The lower jaw of a combat robot is a welded steel frame. I need its right-hand lower member, from the main post to the nose; one a year.

Datum: on the ground under the robot's middle; x forward, y to the left, z up. At the rear it meets the post's upright front face at x 73.5, centred on y -100, z 70. In front it meets the rear face of the nose tube, centred on x 409, y -88, z 19; that face leans 21.5 degrees from upright.

On its top stand a 15 mm square post at x 250 with a small gusset ahead of it, and a thin tie plate between x 114 and 168. Beneath, it must come down on a pad whose top is at z 41, from x 195 to 214.

A 2 kN bite on the nose presses this member lengthwise with about 4 kN. The whole frame has to be light.

The member is mainly a strut, so a square tube suits it: flat faces for the post, tie plate and pad, and straight cuts at the ends. I take 15 x 15 x 1.5 mm in S355. Its section is 78 mm², so 4 kN gives 51 MPa, which leaves room for bending at the welds. The longest stretch, about 170 mm between the posts, is far too short to buckle at that load.

Between its two end points the tube is 340 mm long. It falls 8.7 degrees and draws in 2 degrees towards the nose. Both ends are sawn to lie flat on their neighbours: the rear cut follows the upright post, the front cut the leaning nose tube. Close joints matter with a 1.5 mm wall, as a gap would burn through in welding.

On this line the underside reaches z 41 at x 214, so it lands on the pad's front edge. No holes are needed. It weighs about 0.2 kg.

CAD program (FreeCAD, mm):

```python
"""Right lower rail, drawn along its own x from the middle of its rear end, z square to its top face; tube.place sets it in the robot."""

import FreeCAD as App
import Part
from FreeCAD import Vector
from math import atan, atan2, cos, degrees, radians, sin, tan

RAIL = (15, 1.5, 2)  # square tube: size, wall, corner radius
RAIL_Y = 99.5
KINK, FRONT_FALL = Vector(66, 162), 21.5
POST_FOOT = 70
NOSE_X = 412
NOSE_LOW_Y = 88


def rounded(side, radius, length, start):
    """Square bar along x with rounded corners."""
    bar = Part.makeBox(length, side, side, Vector(start, -side / 2, -side / 2))
    return bar.makeFillet(radius, [e for e in bar.Edges if e.BoundBox.XLength > length / 2])


def member(start, end, faces, up):
    """Length and each end's mitre and bevel of the tube between two points of its middle line; faces are the normals of what its ends lie against."""
    way = (end - start).normalize()
    z_dir = (up - way * way.dot(up)).normalize()
    y_dir = z_dir.cross(way)
    slant = lambda n, across: round(-degrees(atan(n.dot(across) / n.dot(way))), 2)
    return round((end - start).Length, 2), [(slant(n, y_dir), slant(n, z_dir)) for n in faces]


HALF = RAIL[0] / 2
FRONT_UP = Vector(sin(radians(FRONT_FALL)), 0, cos(radians(FRONT_FALL)))
AHEAD = Vector(1, 0, 0)


def deck_z(x):
    """Height of the top faces of the frame's upper rails ahead of the kink, which run to the same nose tube."""
    return KINK.y - (x - KINK.x) * tan(radians(FRONT_FALL))


def nose_point(y):
    return Vector(NOSE_X, y, deck_z(NOSE_X)) - FRONT_UP * HALF


NOSE_FACE = FRONT_UP.cross(Vector(0, -1, 0))
LOW_START = Vector(KINK.x + HALF, -(RAIL_Y + 0.5), POST_FOOT)
LOW_FALL = degrees(atan2(LOW_START.z - nose_point(0).z, nose_point(0).x - LOW_START.x))
LOW_UP = Vector(sin(radians(LOW_FALL)), 0, cos(radians(LOW_FALL)))
length, ends = member(LOW_START, nose_point(-NOSE_LOW_Y), (AHEAD, NOSE_FACE), LOW_UP)

size, wall, corner = RAIL
tube = rounded(size, corner, length + 2 * size, -size).cut(
    rounded(size - 2 * wall, corner - wall, length + 2 * size, -size)
)

# saw off both ends
block = 4 * size
for x, (mitre, bevel), low in zip((0, length), ends, (-block, 0)):
    normal = Vector(1, -tan(radians(mitre)), -tan(radians(bevel)))
    waste = Part.makeBox(block, block, block, Vector(low, -block / 2, -block / 2))
    place = App.Placement(Vector(x, 0, 0), App.Rotation(Vector(1, 0, 0), normal))
    tube = tube.cut(waste.transformed(place.toMatrix()))

result = tube
Part.show(result)
```
